This small gear passes the drive from a servo's first wheel on to its second. It turns freely on a standing hardened pin of 2.97 mm, at up to 3,460 rpm, greased.

Measured up from its lower end, which rests on a brass bush:
- The first wheel is fixed to it from 0 to 1.2 mm; bore 5.5 mm, tempered steel.
- The second wheel runs beside it from 1.8 to 3.3 mm. It has 61 teeth, module 0.4, 20°, profile shift −0.3, on an axis 15.2 mm away.
- Another gear on the same pin starts at 3.85 mm and turns much more slowly.

It transmits 0.18 N m at stall. The first wheel must sit square and never slip.

The centre distance leaves room for 15 teeth of module 0.4. So few teeth would be undercut without at least +0.12 of profile shift; I use +0.3, which matches the wheel's −0.3 and keeps the 15.2 mm. Between the 3 mm bore and the tooth roots 1.1 mm of steel remains.

The teeth carry 0.18 / 0.003 = 60 N on 1.5 mm of face, about 340 MPa. With that load and speed I choose 16MnCr5, case-hardened. The bore is honed afterwards, since it is also the bearing on the pin.

The blank is hobbed from end to end, because a hob couldn't run out against a shoulder. Over the lower 1.2 mm the blank is first turned down to a stub, which is ground to 5.53 mm after hardening and presses into the wheel by 0.03 mm. The full teeth above form the shoulder that squares it. The total length of 3.8 mm leaves 0.05 mm below the next gear.

CAD program (CadQuery, mm):

```python
"""First pinion."""

import math
import cadquery as cq

LEAD_IN = 0.3
FIRST_PINION = (0.4, 15, 0.3)
PRESSURE_ANGLE, BACKLASH = 20, 0.035  # the backlash comes off each gear's teeth; it leaves room for the scatter of the moulded centres
GEAR_EDGE = 0.15
FIRST_WHEEL_W = 1.2
FIRST_PINION_W = 3.8
SMALL_BORE = 5.5
SMALL_STUB = SMALL_BORE + 0.03
SHAFT_D = 3


def tip_d(gear):
    module, teeth, shift = gear
    return module * (teeth + 2 + 2 * shift)


def half_section(*points):
    """A turned piece's section, as (radius, z)."""
    return cq.Workplane("XZ").polyline(points).close()


def root_d(gear):
    return tip_d(gear) - 4.5 * gear[0]


def tooth_gap(z, gear):
    """The gap between two involute teeth, on +x, at height z."""
    module, teeth, shift = gear
    angle = math.radians(PRESSURE_ANGLE)
    pitch_r = module * teeth / 2
    base_r, root_r, end_r = pitch_r * math.cos(angle), root_d(gear) / 2, tip_d(gear) / 2 + 0.1 * module
    foot_r = root_r + 0.25 * module
    mid_r = (foot_r + end_r) / 2
    thickness = module * (math.pi / 2 + 2 * shift * math.tan(angle)) - BACKLASH
    involute = lambda a: math.tan(a) - a
    half_gap = lambda r: math.pi / teeth - thickness / (2 * pitch_r) - involute(angle) + involute(math.acos(min(base_r / r, 1)))
    at = lambda r, side: (r * math.cos(half_gap(r)), side * r * math.sin(half_gap(r)))
    return (
        cq.Workplane("XY", origin=(0, 0, z))
        .moveTo(*at(end_r, 1))
        .threePointArc(at(mid_r, 1), at(foot_r, 1))
        .threePointArc((root_r, 0), at(foot_r, -1))
        .threePointArc(at(mid_r, -1), at(end_r, -1))
        .lineTo(end_r + 0.1 * module, 0)
        .close()
    )


def tooth_gaps(z0, z1, gear):
    """All gaps of a gear, from z0 to z1; a tooth points along +x."""
    gap = tooth_gap(z0, gear).extrude(z1 - z0).val()
    return (
        cq.Workplane("XY")
        .polarArray(0, 180 / gear[1], 360, gear[1])
        .eachpoint(lambda loc: gap.moved(loc))
    )


def ring_section(bore_d, length, *outside, edge=LEAD_IN):
    """A section with a chamfered bore; outside runs from z = 0 up to the length."""
    r = bore_d / 2
    return half_section((r, edge), (r + edge, 0), *outside, (r + edge, length), (r, length - edge))


def stubbed(gear, stub_d, stub_l, length):
    """A pinion's outside, stub first."""
    stub_r, tip_r = stub_d / 2, tip_d(gear) / 2
    return [(stub_r - LEAD_IN / 2, 0), (stub_r, LEAD_IN), (stub_r, stub_l), (tip_r, stub_l), (tip_r, length - GEAR_EDGE), (tip_r - GEAR_EDGE, length)]


def hobbed(section, gear, z0, z1):
    return section.revolve(360, (0, 0), (0, 1)).cut(tooth_gaps(z0, z1, gear))


section = ring_section(SHAFT_D, FIRST_PINION_W, *stubbed(FIRST_PINION, SMALL_STUB, FIRST_WHEEL_W, FIRST_PINION_W), edge=GEAR_EDGE)

result = hobbed(section, FIRST_PINION, 0, FIRST_PINION_W)
```
